Background: a toothed belt brings a motor's turning to the gear that tilts a robot's wrist. This is the pulley on the gear's input shaft.

- Shaft: Ø12, 7.7 mm long from its shoulder, with an M5 thread in the end. Its key is 4 mm wide, stands 1.5 mm proud and is 6.5 mm long with round ends.
- A Ø22 washer, 1.5 mm thick, and a button-head screw hold the pulley.
- Belt: HTD 5M, 9 mm wide, its middle 5.25 mm from the shoulder. The motor's pulley has 32 teeth and guides the belt at both edges.
- The ratio is 1:1.
- A cover's inner face lies 18.5 mm from the shoulder in front of the shaft, and slopes to 11.5 mm over part of the rim's edge.
- Torque 2.8 N m at peak, up to 5400 rpm, with quick reversals.
- 300 needed each year.

Quick reversals favour a light pulley, and the belt pulls only 2.8 N m / 25.5 mm = 110 N. 6061-T6 is enough. The key presses 467 N on about 4 mm² of flank, some 115 MPa, well under the alloy's yield.

The blank is turned, the 32 grooves are milled and the keyway is broached.

- The rim is 10.5 mm wide, 0.75 mm more than the belt at each edge. It has no flanges, because the other pulley already guides the belt.
- The shaft is shorter than the rim, so the hub is only 8 mm long, with a Ø28 recess in front of it. The washer sits in the recess and bears on the hub, which stands 0.3 mm beyond the shaft's end, so the screw clamps the pulley against the shoulder.
- With the screw's head the assembly ends about 12 mm from the shoulder, well inside the cover. The rim clears the cover's lower part by 1 mm, so it must not grow wider.

The model, in CadQuery:

```python
"""Wrist pulley."""

import math
import cadquery as cq

LEAD = 0.5  # chamfer at each end of the bore

TEETH5 = (32, 32)
BELT_PITCH = 5
PITCH_LINE = 0.57
BELT_GROOVE = (3.2, 2.1)
PULLEY_R = [teeth * BELT_PITCH / math.tau for teeth in TEETH5]


def keyway(d, width, proud, start, end):
    length = d / 2 + proud + 0.3
    return cq.Workplane("XY", origin=(length / 2, 0, start)).rect(length, width).extrude(end - start)


WAVE5 = dict(shaft=12, key=(4, 1.5), pulley=(-26, -18))


def lathe_piece(outside, inside):
    return cq.Workplane("XZ").polyline([*outside, *inside[::-1]]).close().revolve(360, (0, 0), (0, 1))


def hub_bore(d, z0, z1):
    return [(d / 2 + LEAD, z0), (d / 2, z0 + LEAD), (d / 2, z1 - LEAD), (d / 2 + LEAD, z1)]


PULLEY_WIDTH = 10.5
PULLEY_HUB = WAVE5["pulley"][1] - WAVE5["pulley"][0]
WRIST_PULLEY = (
    [(PULLEY_R[1] - PITCH_LINE, 0), (PULLEY_R[1] - PITCH_LINE, PULLEY_WIDTH)],
    [*hub_bore(WAVE5["shaft"], 0, PULLEY_HUB), (14, PULLEY_HUB), (14, PULLEY_WIDTH)],
)


def groove_bottom(teeth):
    """The radius of the centre of a belt groove's round bottom."""
    return teeth * BELT_PITCH / math.tau - PITCH_LINE - BELT_GROOVE[1] + BELT_GROOVE[0] / 2


def belt_grooves(teeth, z0, z1):
    return (
        cq.Workplane("XY", origin=(0, 0, z0))
        .polarArray(groove_bottom(teeth) + 1, 0, 360, teeth)
        .slot2D(2 + BELT_GROOVE[0], BELT_GROOVE[0])
        .extrude(z1 - z0)
    )


pulley = (
    lathe_piece(*WRIST_PULLEY)
    .cut(belt_grooves(TEETH5[1], 0, PULLEY_WIDTH))
    .cut(keyway(WAVE5["shaft"], *WAVE5["key"], 0, PULLEY_WIDTH))
)

result = pulley
```
